Chain wheel for a geared servo drive, 2,000 a year. The chain is ISO 606 16A: 25.4 mm pitch, 15.88 mm rollers, 15.75 mm between the inner plates.

It slides on a 50 h6 shaft against a collar, which is our datum face. The chain's centre line is 41.7 mm ahead of that face, and the shaft ends at 61 mm. The key is 14 mm wide and 45 mm long with round ends, stands 3.5 mm out of the shaft, and lies 2.5 to 47.5 mm from the datum.

At a start the shaft gives 495 N m, and the chain must then be pulled with at least 5.5 kN. The whole wheel must pass through a 200 mm bore with a few millimetres to spare. It runs both ways at 182 r/min, indexing all day. Customers sometimes take it off, so it must come off without a press, yet not wander along the shaft.

5.5 kN from 495 N m allows a pitch radius of 90 mm at most. Twenty-two teeth give 89.2 mm and 5.55 kN. The tips are 191 mm across and clear the bore by 4.5 mm all round.

The toothed plate is 14.6 mm wide, to run between the chain's plates, and narrows to 9 mm at the tips to guide the chain on. It is at the outer end of a 49 mm hub, which puts it on the chain line and covers the whole key. The key's straight 31 mm takes 19.8 kN, or 19,800 / (31 x 3.5) = 180 MPa, which C45 bears.

The hub is 116 mm across. Two M12 set screws, one on the key and one at 90° to it, hold the wheel on a sliding fit.

A forging comes near this stepped shape, with far less to cut away than from bar. It is turned, the teeth are milled, the keyway is broached and the bore ground. The teeth are induction-hardened against wear.

The part in FreeCAD (millimetres):

```python
"""Sprocket."""

import math
import FreeCAD as App
import Part
from FreeCAD import Vector


def polar(r, angle, z=0):
    return Vector(r * math.cos(math.radians(angle)), r * math.sin(math.radians(angle)), z)


OUTPUT_D = 50
OUTPUT_KEY = (14, 9, 45)
OUTPUT_KEYWAY = 28.8
TEETH, CHAIN_PITCH, ROLLER_SEAT_R, SEAT_ANGLE, FLANK_R = 22, 25.4, 8.1, 130, 56
PITCH_R = CHAIN_PITCH / 2 / math.sin(math.pi / TEETH)
SPROCKET_D, TOOTH_WIDTH, TIP_WIDTH, TIP_TAPER = 191, 14.6, 9, 12
SPROCKET_L = 49
SPROCKET_HUB_D = 116
SPROCKET_HUB_L = 27
SPROCKET_BLEND_D = 136
SET_SCREW_AT = 15
SET_SCREW_D, SET_SCREW_DEPTH = 12, 38
Z_AXIS = Vector(0, 0, 1)


def half_section(corners):
    """The section of a round piece through (diameter, station, corner): a positive corner is a radius, a negative one a chamfer."""
    points = [Vector(c[0] / 2, 0, c[1]) for c in corners]
    spans = []
    for i, corner in enumerate(corners):
        p = points[i]
        size = corner[2] if len(corner) > 2 else 0
        if not size:
            spans.append((p, p, None))
            continue
        back = (points[i - 1] - p).normalize()
        ahead = (points[(i + 1) % len(points)] - p).normalize()
        if size > 0:
            half = back.getAngle(ahead) / 2
            length = size / math.tan(half)
            middle = p + (back + ahead).normalize() * (size / math.sin(half) - size)
            start, end = p + back * length, p + ahead * length
            edge = Part.Arc(start, middle, end).toShape()
        else:
            start, end = p - back * size, p - ahead * size
            edge = Part.LineSegment(start, end).toShape()
        spans.append((start, end, edge))

    edges = []
    for i, (start, end, edge) in enumerate(spans):
        if edge:
            edges.append(edge)
        edges.append(Part.LineSegment(end, spans[(i + 1) % len(spans)][0]).toShape())
    return Part.Face(Part.Wire(edges))


def tooth_gap():
    """A gap of the sprocket, about +X: the roller's seat, and the flanks out past the tips."""
    way = polar(1, 180 - SEAT_ANGLE / 2)
    seat, centre = (Vector(PITCH_R, 0, 0) + way * r for r in (ROLLER_SEAT_R, ROLLER_SEAT_R + FLANK_R))
    spread = math.acos((centre.Length ** 2 + (SPROCKET_D / 2) ** 2 - FLANK_R ** 2) / (centre.Length * SPROCKET_D))
    root = Vector(PITCH_R - ROLLER_SEAT_R, 0, 0)
    tip = polar(SPROCKET_D / 2, math.degrees(math.atan2(centre.y, centre.x) - spread))
    flank = centre + ((seat + tip) * 0.5 - centre).normalize() * FLANK_R
    seat_2, flank_2, tip_2 = (Vector(p.x, -p.y, 0) for p in (seat, flank, tip))
    outside = SPROCKET_D / 2 + 2
    edges = [
        Part.Arc(seat_2, root, seat).toShape(),
        Part.Arc(seat, flank, tip).toShape(),
        *Part.makePolygon([tip, Vector(outside, tip.y, 0), Vector(outside, -tip.y, 0), tip_2]).Edges,
        Part.Arc(tip_2, flank_2, seat_2).toShape(),
    ]
    return Part.Face(Part.Wire(edges))


plate, side, taper_d = SPROCKET_L - TOOTH_WIDTH, (TOOTH_WIDTH - TIP_WIDTH) / 2, SPROCKET_D - 2 * TIP_TAPER

# The section stands in the middle of a tooth gap, so that no seam crosses a tooth
section = half_section([(OUTPUT_D, 0, -1), (SPROCKET_HUB_D, 0, -1.5), (SPROCKET_HUB_D, SPROCKET_HUB_L, 2), (SPROCKET_BLEND_D, plate, 2), (taper_d, plate),
                        (SPROCKET_D, plate + side), (SPROCKET_D, SPROCKET_L - side), (taper_d, SPROCKET_L), (OUTPUT_D, SPROCKET_L, -1)])
sprocket = section.revolve(Vector(0, 0, 0), Z_AXIS, 360)
sprocket.rotate(Vector(0, 0, 0), Z_AXIS, 180 / TEETH)

gap = tooth_gap().extrude(Vector(0, 0, SPROCKET_L))
sprocket = sprocket.cut([gap.rotated(Vector(0, 0, 0), Z_AXIS, (i + 0.5) * 360 / TEETH) for i in range(TEETH)])

keyway = Part.makeBox(OUTPUT_KEYWAY, OUTPUT_KEY[0], SPROCKET_L, Vector(0, -OUTPUT_KEY[0] / 2, 0))
sprocket = sprocket.cut(keyway)

# Set screw holes, through the hub into the bore
for a in (0, 90):
    hole = Part.makeCylinder(SET_SCREW_D / 2, SET_SCREW_DEPTH + 1, polar(SPROCKET_HUB_D / 2 + 1, a, SET_SCREW_AT), polar(-1, a))
    sprocket = sprocket.cut(hole)

result = sprocket.removeSplitter()
Part.show(result)
```
